Four of these are needed a year, two for each tilting robot arm. Each lets the arm turn on a fixed aluminium axle. Distances run outward from the arm's side.

- Axle: 22.225 mm diameter, with a 27 mm flange that ends at 1.8 mm.
- Housing: an aluminium plate bored 28.575 mm from 3.1 to 11.1 mm, with a 32.5 mm recess inside that.
- Beyond it, on one side of the arm, a sprocket with a 28.8 mm bore reaches to 13.9 mm.
- The tower's clamp on the axle starts at 14.2 mm.
- Radial load up to 920 N, from chain pull and weight.
- The arm swings through 240°, at up to 120° a second.
- It must also keep the arm from rubbing on the axle's flange.
- Indoors, without lubrication.

Slow swings without oil suit a plain acetal bush. The plate supports it over 8 mm, so 920 N gives 920 / (22.2 × 8) = 5.2 MPa, which acetal carries in short swings.

The body is 28.655 mm, a press of 0.08 mm in the plate. The bore is turned to 22.425 mm, 0.2 mm over the axle, because pressing the bush in closes it a little. The wall comes out at 3.1 mm.

A flange 32 mm across and 1.2 mm thick lies in the plate's recess. It takes side thrust against the axle's flange with 0.1 mm of play, so metal never rubs on metal there. The outer end runs on through the sprocket to 13.9 mm, flush with its face and 0.3 mm short of the tower's clamp.

Seat and bore are turned in one chucking to keep them concentric; then the bush is parted off and faced.

The part in OpenSCAD (millimetres):

```openscad
// Pivot bush.

$fn = 96;

LEAD_IN = 0.5;
END_PLAY = 0.1;
PIVOT_WEB = 3.175;
PIVOT_BOSS_T = 7.94;
STUB_D = 22.225;
STUB_FLANGE_T = 1.5;
STUB_GAP = 0.3;
BUSH_D = 28.575;
BUSH_FLANGE_D = 32;
BUSH_FLANGE_T = 1.2;
BUSH_PLAY = 0.2;
BUSH_PRESS = 0.08;
BUSH_SEAT = STUB_GAP + STUB_FLANGE_T + END_PLAY + BUSH_FLANGE_T;
SPROCKET_T = 2.8;

PIVOT_FACE = PIVOT_WEB + PIVOT_BOSS_T;

bore = STUB_D / 2 + BUSH_PLAY / 2;
r = (BUSH_D + BUSH_PRESS) / 2;
rim = BUSH_FLANGE_D / 2;
start = BUSH_SEAT - BUSH_FLANGE_T;
end = PIVOT_FACE + SPROCKET_T;

module bush() {
    // Half a section, as (radius, z), to be revolved about Z.
    rotate_extrude()
        polygon([
            [bore, start + LEAD_IN],
            [bore + LEAD_IN, start],
            [rim, start],
            [rim, BUSH_SEAT],
            [r, BUSH_SEAT],
            [r, end - LEAD_IN],
            [r - 0.3, end],
            [bore, end]
        ]);
}

bush();
```
